- Seals a ring-shaped steel lid under a motor against dust and drips.
- Datum: the motor's axis; angles anticlockwise, seen from above.
- The lid lies in a ring pocket from radius 22 to 48 mm. The lid itself spans radius 22.3 to 47.7 mm.
- Five bosses, 6 mm across and 1 mm high, stand on the pocket's floor at radius 35 mm, at 10°, 50°, 160°, 202° and 332°. The lid is screwed down onto them.
- Two wiring chambers open into the floor and must stay free. They are 20 mm wide with round ends, along radius 35 mm, from 84° to 134° and from 228° to 305° between the ends' centres.
- The base may reach about 85 °C.
- The lid comes off for repairs. 1,500 a year.

The bosses fix the sealed gap at 1 mm. Closed-cell EPDM foam 1.5 mm thick is squeezed there by a third, which closes it without bending the lid, and the screws cannot crush it further. EPDM also stands the 85 °C.

It is cut flat from sheet on a steel-rule die, a cheap tool for this shape. The ring covers the lid's full width, from radius 22.3 to 47.7 mm. The openings match the wiring chambers and leave a sealing land 2.7 mm wide on each side of them.

Holes of 6.5 mm pass the bosses with 0.25 mm of play a side. The bosses therefore keep the gasket from shifting sideways while the lid is fitted from below, and no foam gets between boss and lid. Their uneven spacing also sets its angle.

The model, in CadQuery:

```python
"""Gasket."""

from math import cos, radians, sin
import cadquery as cq

POCKET_R = 35
REAR_ANGLES = (10, 50, 160, 202, 332)
WIRING_W = 20
ENCODER_CHAMBER = (84, 134)
POWER_CHAMBER = (228, 305)
REAR_W = 25.4
GASKET_T = 1.5
GASKET_HOLE = 6.5


def polar(r, angle):
    return r * cos(radians(angle)), r * sin(radians(angle))


REAR_AT = [polar(POCKET_R, a) for a in REAR_ANGLES]
CHAMBERS = (ENCODER_CHAMBER, POWER_CHAMBER)


def wiring_chambers():
    r = WIRING_W / 2
    chambers = cq.Workplane("XY")
    for start, end in CHAMBERS:
        middle = (start + end) / 2
        (x0, y0), (dx0, dy0) = polar(POCKET_R, start), polar(r, start - 90)
        (x1, y1), (dx1, dy1) = polar(POCKET_R, end), polar(r, end + 90)
        chambers = (
            chambers.moveTo(*polar(POCKET_R + r, start))
            .threePointArc(polar(POCKET_R + r, middle), polar(POCKET_R + r, end))
            .threePointArc((x1 + dx1, y1 + dy1), polar(POCKET_R - r, end))
            .threePointArc(polar(POCKET_R - r, middle), polar(POCKET_R - r, start))
            .threePointArc((x0 + dx0, y0 + dy0), polar(POCKET_R + r, start))
            .close()
        )
    return chambers.extrude(GASKET_T)


gasket = (
    cq.Workplane("XY")
    .circle(POCKET_R + REAR_W / 2)
    .circle(POCKET_R - REAR_W / 2)
    .extrude(GASKET_T)
    .cut(wiring_chambers())
    .faces(">Z")
    .workplane(origin=(0, 0, 0))
    .pushPoints(REAR_AT)
    .hole(GASKET_HOLE)
)

result = gasket
```
